In a driverless field robot, seven power units (drives, a brake chopper, contactors, a fuse box; 8.3 kg in all) need a common seat above the flat 2 mm steel floor of their bay. The floor is free for 227 mm across, from its inner edge to the feet of the cable posts, and for 1,670 along, and its underside cannot be reached once the robot stands on its tracks. Each unit is held from above by two M5 screws. From a point midway along the floor and 105 mm from its inner edge, x toward the hull's middle and y toward the tail, these stand at (30, -722), (-30, -598), (55, -577), (-55, -363), (55, -342), (-55, -128), (30, -22), (-30, 112), (9, 131), (-9, 201), (9, 237), (-9, 307), (45, 319) and (-45, 523). The robot shakes on rough ground and the bay may sweat. We build 120 a year.

Fourteen screws must find threads over a floor that nobody can reach from below. Closed M5 rivet nuts solve that, but they hang 15 mm below their seat, so the seat has to stand off the floor.

I fold one channel from 3 mm S235, open side down: 180 mm wide, 22 high and 1,460 long. The nuts then end 7 mm above the floor. The two flanges stiffen the long top against shaking, and their edges are welded to the floor.

The width takes the outermost screws at x = ±55 with 35 mm to spare. The length leaves 8 mm from the first screw's centre to the end. All holes are 7 mm, cut by the laser in the flat blank, so their pattern costs no drilling. The inner bend radius equals the thickness. The channel is powder-coated with the hull, which also covers the welds from outside. Powder hardly gets into the 19 mm high tunnel under the top, which would stay bare in a bay that may sweat. So cavity wax must be sprayed in from both open ends, after coating and once the nuts are set.

CAD program (OpenSCAD, mm):

```openscad
// Power shelf.

$fn = 96;

SHELF_W = 180;
SHELF_H = 22;
SHELF_T = 3;
SHELF_LENGTH = 1460;
// name, length, width
CASES = [
    ["Track servo drive", 200, 150],
    ["Slew servo drive", 110, 100],
    ["Brake chopper", 120, 100],
    ["Contactor", 56, 58],
    ["Fuse box", 190, 130]
];
POWER_BAY = [
    ["Slew servo drive", -660],
    ["Track servo drive", -470],
    ["Track servo drive", -235],
    ["Brake chopper", 45],
    ["Contactor", 166],
    ["Contactor", 272],
    ["Fuse box", 421]
];
RIVET_HOLE = 7;
BEND_R = SHELF_T;  // inner radius
eps = 0.1;

// A rectangle standing on y = -below, with its two upper corners rounded.
module arch(w, h, r, below = 0) {
    hull() {
        for (s = [-1, 1])
            translate([s * (w / 2 - r), h - r])
                circle(r);
        translate([-w / 2, -below])
            square([w, h - r + below]);
    }
}

// The section of the bent strip.
module bent() {
    difference() {
        arch(SHELF_W, SHELF_H, BEND_R + SHELF_T);
        arch(SHELF_W - 2 * SHELF_T, SHELF_H - SHELF_T, BEND_R, eps);
    }
}

// The two screws of a cased unit, on opposite corners of its foot; its length lies along y.
module case_screws(name, y, d) {
    case = CASES[search([name], CASES)[0]];
    u = case[1] / 2 + 7;
    v = max(case[2] / 2 - 20, 0);
    for (s = [-1, 1])
        translate([-s * v, y + s * u, -eps])
            cylinder(h = SHELF_H + 2 * eps, d = d);
}

difference() {
    rotate([90, 0, 0])
        linear_extrude(height = SHELF_LENGTH, center = true)
            bent();
    for (unit = POWER_BAY)
        case_screws(unit[0], unit[1], RIVET_HOLE);
}
```
